An air conditioner's outlet has upright vanes that steer the air sideways. This one carries the finger tab and drives a neighbour through a link.

Datum: pivot axis at the outlet's floor; y to the rear, z up; mm.

- Outlet height 50.5. Pivot seats of 4.2 to 4.4 bore reach 4.6 beyond floor and ceiling.
- A rubber ring, 4 bore and 2 cord, lies on the floor round the pivot and is to be squeezed by about a quarter.
- Link: 2.8 thick, 8 wide, 3.6 eye, 12.5 behind the axis, underside at z 24.5. It snaps on and turns ±30°.
- Fixed slats begin 8 ahead of the axis; the lowest one's underside is at z 9.9. The outlet's face is about 27 ahead.
- Stops 16 ahead of the axis, 11.3 to each side, from z 6.5 up, limit the swing to 30°.
- 30 N sideways at the tab's end.
- Cold, damp air; 400,000 a year.

The vane is an ABS moulding, 2 mm thick, made lying flat with its pins in the parting face, so the mould needs no slides.

The blade reaches 7 mm ahead of the axis, short of the slats, and 16 mm behind it. Only the tab goes further: 28 mm ahead, with its top at z 9, so it passes under the lowest slat and can be reached at the face.

The tab is 3.5 mm thick. At 30° it meets its stop about 19.5 mm along, which leaves 8.5 mm overhanging: 30 x 8.5 / (7.6 x 3.5² / 6) = 16 MPa, well below the roughly 40 MPa of ABS.

The blade's foot stands 1.4 mm up, and a 7.4 mm collar there presses the ring. A 10 mm high notch in the rear edge makes room for the link. In it stands a 3.4 mm pin with a 4.2 mm barb, 3 mm above the notch's floor, which leaves the link 0.2 mm of play.

The part in CadQuery (millimetres):

```python
"""Long vane."""

import cadquery as cq

OUTLET_Z = (237.5, 288)
VANE_T = 2
VANE_NOSE = 7
VANE_TAIL = 16
TAB_L = 28
TAB_T = 3.5
TAB_H = 9
PIVOT_D = 4
KEEPER_T = 2
KEEPER_GAP = 2.6
VANE_FOOT = 1.4
LINK_ARM = 12.5
LINK_Z = 262
LINK_T = 2.8
LINK_PIN = 3.4
tab = True

top, step = OUTLET_Z[1] - OUTLET_Z[0], LINK_Z - OUTLET_Z[0]
vane = (
    cq.Workplane("YZ")
    .polyline([(-VANE_NOSE, VANE_FOOT), (4, VANE_FOOT), (7, 6), (VANE_TAIL, 6), (VANE_TAIL, step), (LINK_ARM - 6, step), (LINK_ARM - 6, step + 10),
               (VANE_TAIL, step + 10), (VANE_TAIL, top - 1), (3, top), (-VANE_NOSE, top - 0.2)])
    .close()
    .extrude(VANE_T / 2, both=True)
)
if tab:
    vane = vane.union(
        cq.Workplane("YZ")
        .polyline([(-TAB_L, VANE_FOOT), (0, VANE_FOOT), (0, TAB_H), (5 - TAB_L, TAB_H), (-TAB_L, 5)])
        .close()
        .extrude(TAB_T / 2, both=True)
    )
for z in (-KEEPER_GAP - KEEPER_T, top - 3):  # pivots
    vane = vane.union(cq.Workplane("XY", origin=(0, 0, z)).circle(PIVOT_D / 2).extrude(KEEPER_GAP + KEEPER_T + 3))
# collar on the friction ring
vane = vane.union(cq.Workplane("XY", origin=(0, 0, VANE_FOOT)).circle(3.7).extrude(1.5))
# barbed pin for the link
barb = LINK_T + 0.2
pin = (
    cq.Workplane("XZ", origin=(0, LINK_ARM, step))
    .polyline([(0, -1), (LINK_PIN / 2, -1), (LINK_PIN / 2, barb), (LINK_PIN / 2 + 0.4, barb),
               (LINK_PIN / 2 - 0.3, barb + 1.6), (0, barb + 1.6)])
    .close()
    .revolve(360, (0, 0, 0), (0, 1, 0))
)
vane = vane.union(pin)

result = vane
```
